This part carries one rubber track of a panel-washing robot and a floating brush head at each end. One drawing must serve both sides, 400 a year. Positions are y/z in mm from mid-length at axle height.
- Track drive 445/0: 40 spigot, four M5 on a 52 circle at 0 and 90°
- Idler −445/0: 16 journal, sliding 22 inward, 5 outward; jack screws M5 at −402/±11
- Roller axles M8: y ±59, ±178, ±296, z −25.2; 300 N on any
- Rail spacers, 11 spigots: y ±120, ±350, z 7
- Cross beam, two M8: 17/64 and 47/64, on the left side −17 and −47
- Cross ties M8: ±345/87
- End panels M6: ±500/−9 and ±500/23
- Handle bracket M5: ±80/41
- Head pivots M8: ±550/1; plungers M12×1.5: ±594/21; stop screws land at ±594/39
- Lashing eyes: M4 pairs, 25 apart, sloping 35° outward-down about ±526/19
- Rope karabiner, 12 thick: ±345/106, 1,200 N sideways or 600 N along

Wet, outdoors.

Everything on this side bolts to one plane, so I make it one flat plate: 6 mm 6061-T6, laser-cut, with the locating holes routed, the small ones drilled and tapped in a jig, and the whole anodised against the wet. It is 1,220 mm long.

Nine windows take out weight. I place them so that a web 38 or 39 mm wide rises from every roller to the top chord; a window above a roller would leave its 300 N on the thin bottom strip.

The rope decides the ears. Each is 40 mm wide round a 16 mm hole. The sideways pull acts 27 mm above the tie, where at least 31.5 mm of metal stands beside the screw hole: 1,200 × 27 / (31.5 × 6² / 6) = 171 MPa, below the alloy's 240 yield.

The cross beam's holes are repeated at the mirrored place, so the same plate, turned half round, fits the other side. The arms' upper edges run into the frame with 30 mm radii.

CAD program (build123d, mm):

```python
"""Side frame, drawn lying flat: x here is the brief's y, y is its z, and z runs outward from the inner face."""

import math
from build123d import *

CLEAR = {3: 3.4, 4: 4.5, 5: 5.5, 6: 6.6, 8: 8.5, 10: 10.5}  # clearance holes
EDGE_BREAK = 0.3  # on sheets too large to tumble, which are brushed in the flat
SLOT_AT = 15
AXLE_Z, WHEELBASE = 71, 890
AXLE_Y = WHEELBASE / 2
TRACK_PITCH = 10
TRACK_TEETH = 40
TRACK_LAND = 0.92
TRACK_TOOTH = [(1.75, 2.5), (2.65, 0)]
TRACK_R = TRACK_PITCH * TRACK_TEETH / math.tau
TRACK_TIP_R = TRACK_R - TRACK_LAND - TRACK_TOOTH[0][1]
FRAME_T = 6
FRAME_LOW = -49
FRAME_HIGH = 89
FRAME_WINDOWS = [(0, 6, 80, 86), (119, -21, 80, 32), (129, 37, 60, 36), (237, 9, 80, 92), (349, -21, 66, 32)]  # y to both sides, z, length, height: a web rises from each roller to the top chord
ARM_END, ARM_TOP, ARM_ROOT_LOW, ARM_END_LOW = 610, 39, -31, -6
ARM_NECK, ARM_BLEND = 494, 30  # where the frame's leaning end runs into the arm, and the radius there
SPACER_YS = (-350, -120, 120, 350)
SPACER_Z = 7
SPACER_SPIGOT = (11, 4)  # it lines the rail and its bearing up with the frame
ROLLER_YS = (-296, -178, -59, 59, 178, 296)
ROLLER_D = 70
ROLLER_Z = ROLLER_D / 2 - TRACK_TIP_R
SLACKEN = 22
TIGHTEN = 5
JOURNAL_D = 16
JACK_Y = -402
JACK_SCREWS = 11
GEARBOX_PCD = 52
DRIVE_SPIGOT_D = 40
EYE_Y, EYE_Z, EYE_R, EYE_HOLE = 345, 106, 20, 16  # ears for the safety rope rise through the cover's notches, so that it leads clear of cover and hoods
TIE_Z = 87
LASHING_AT = (526, 19)
LASHING_LEAN = 35
LASHING_PITCH = 25
LASHING_SCREWS = [(LASHING_AT[0] + s * LASHING_PITCH / 2 * math.cos(math.radians(LASHING_LEAN)), LASHING_AT[1] - s * LASHING_PITCH / 2 * math.sin(math.radians(LASHING_LEAN))) for s in (-1, 1)]
PANEL_Y = 484
PANEL_T = 2
PANEL_EAR_SCREW = 16
PANEL_EAR_PITCH = 32
PANEL_EAR_Z = 78
SWIVEL_Y, BRIDGE_Z = 32, 135
COVER_END = 462
STAY_HALF = 94
STAY_LEG = 28
STAY_SCREW_Z = 112
STAY_SCREW_YS = (STAY_LEG / 2 - STAY_HALF, STAY_HALF - STAY_LEG / 2)
BRUSH_Y = 738
BRUSH_D = 130
BRUSH_Z = BRUSH_D / 2
PIVOT = (-188, 7)
PLUNGER = (-144, 27)
UP = (0, 0, 1)
UNDER = (Align.CENTER, Align.CENTER, Align.MAX)
CUT = Mode.SUBTRACT
BOTH = (-1, 1)


def polar(r, degrees):
    return r * math.cos(math.radians(degrees)), r * math.sin(math.radians(degrees))


def bolt_circle(pcd, count=4, start=45, centre=(0, 0)):
    return [(centre[0] + x, centre[1] + y) for x, y in (polar(pcd / 2, start + k * 360 / count) for k in range(count))]


def grid(dx, dy, centre=(0, 0)):
    return [(centre[0] + i * dx / 2, centre[1] + j * dy / 2) for i in BOTH for j in BOTH]


def outline(points, plane=Plane.XY, radius=0):
    with BuildSketch(plane) as sketch:
        with BuildLine():
            Polyline(*points, close=True)
        make_face()
        if radius:
            fillet(sketch.vertices(), radius)
    return sketch.sketch


def break_edges(sheet, t, size, how=chamfer, open_hole=0):
    """The cut edges on both faces of a sheet. Round holes take screws, nuts and spigots and keep their edge, except those of the diameter open_hole."""
    normals = {}
    for face in sheet.faces():
        for edge in face.edges():
            normals.setdefault(edge, []).append(face.normal_at(edge @ 0.5))
    sharp = [e for e, n in normals.items() if n[0].dot(n[-1]) < 0.9 and abs(e.length - t) > 0.02]
    if size:
        how([e for e in sharp if not e.is_closed or abs(2 * e.radius - open_hole) < 0.01], size)


def drill(places, d, depth=None):
    """Holes down each place's z axis; through the piece if no depth is given."""
    with Locations(*places):
        Cylinder(d / 2, depth, align=UNDER, mode=CUT) if depth else Hole(d / 2)


def slots(plane, places, length, width, depth, turn=0):
    with BuildSketch(plane) as sketch:
        with Locations(*places):
            SlotOverall(length, width, rotation=turn)
    extrude(sketch.sketch, -depth, mode=CUT)


def rounded(size, radius, z, height, centre=(0, 0), mode=Mode.ADD):
    with BuildSketch(Plane.XY.offset(z)) as sketch:
        with Locations(centre):
            RectangleRounded(*size[:2], radius)
    extrude(sketch.sketch, height, mode=mode)


def on_arm(point, end):
    """A point of the head, on the side frame's arm at that end."""
    return end * (BRUSH_Y + point[0]), BRUSH_Z + point[1] - AXLE_Z


def idler_slot(t):
    slots(Plane.XY.offset(t), [((SLACKEN - TIGHTEN) / 2 - AXLE_Y, 0)], JOURNAL_D + SLACKEN + TIGHTEN, JOURNAL_D + 0.3, t)


edge_break = EDGE_BREAK

root = PANEL_Y - PANEL_T
half = [(root, FRAME_LOW), (root, ARM_ROOT_LOW), (ARM_END, ARM_END_LOW), (ARM_END, ARM_TOP), (ARM_NECK, ARM_TOP), (COVER_END, FRAME_HIGH)]
with BuildPart() as frame:
    with BuildSketch() as plate:
        add(outline(half + [(-y, z) for y, z in half[::-1]]))
        fillet([v for v in plate.vertices() if round(abs(v.X)) != ARM_NECK], 5)
        fillet([v for v in plate.vertices() if round(abs(v.X)) == ARM_NECK], ARM_BLEND)
        with Locations(*[(end * EYE_Y, FRAME_HIGH) for end in BOTH]):
            SlotCenterToCenter(2 * (EYE_Z - FRAME_HIGH), 2 * EYE_R, rotation=90)
        fillet([v for v in plate.vertices() if abs(v.Y - FRAME_HIGH) < 0.01 and abs(v.X) < EYE_Y + 2 * EYE_R], 8)
    extrude(amount=FRAME_T, dir=UP)
    for y, z, *size in FRAME_WINDOWS:
        for end in BOTH:
            rounded(size, 15, 0, FRAME_T, (end * y, z), CUT)
    idler_slot(FRAME_T)
    drill([(AXLE_Y, 0)], DRIVE_SPIGOT_D)
    drill(bolt_circle(GEARBOX_PCD, 4, 0, (AXLE_Y, 0)) + [(y, STAY_SCREW_Z - AXLE_Z) for y in STAY_SCREW_YS], CLEAR[5])
    drill([(y, ROLLER_Z) for y in ROLLER_YS] + [(end * EYE_Y, TIE_Z) for end in BOTH], CLEAR[8])
    drill([(y, SPACER_Z) for y in SPACER_YS], SPACER_SPIGOT[0])
    drill([(end * SWIVEL_Y + s * SLOT_AT, BRIDGE_Z - AXLE_Z) for end in BOTH for s in BOTH], CLEAR[8])  # one pair serves on each side
    drill([(JACK_Y, s * JACK_SCREWS) for s in BOTH], 5)
    drill(grid(2 * (PANEL_Y + PANEL_EAR_SCREW), PANEL_EAR_PITCH, (0, PANEL_EAR_Z - AXLE_Z)), 6)
    drill([(end * EYE_Y, EYE_Z) for end in BOTH], EYE_HOLE)
    drill([(end * y, z) for y, z in LASHING_SCREWS for end in BOTH], 4)
    drill([on_arm(PIVOT, end) for end in BOTH], 8)
    drill([on_arm(PLUNGER, end) for end in BOTH], 12)  # M12 x 1.5
    break_edges(frame, FRAME_T, edge_break, open_hole=EYE_HOLE)

result = frame.part
```
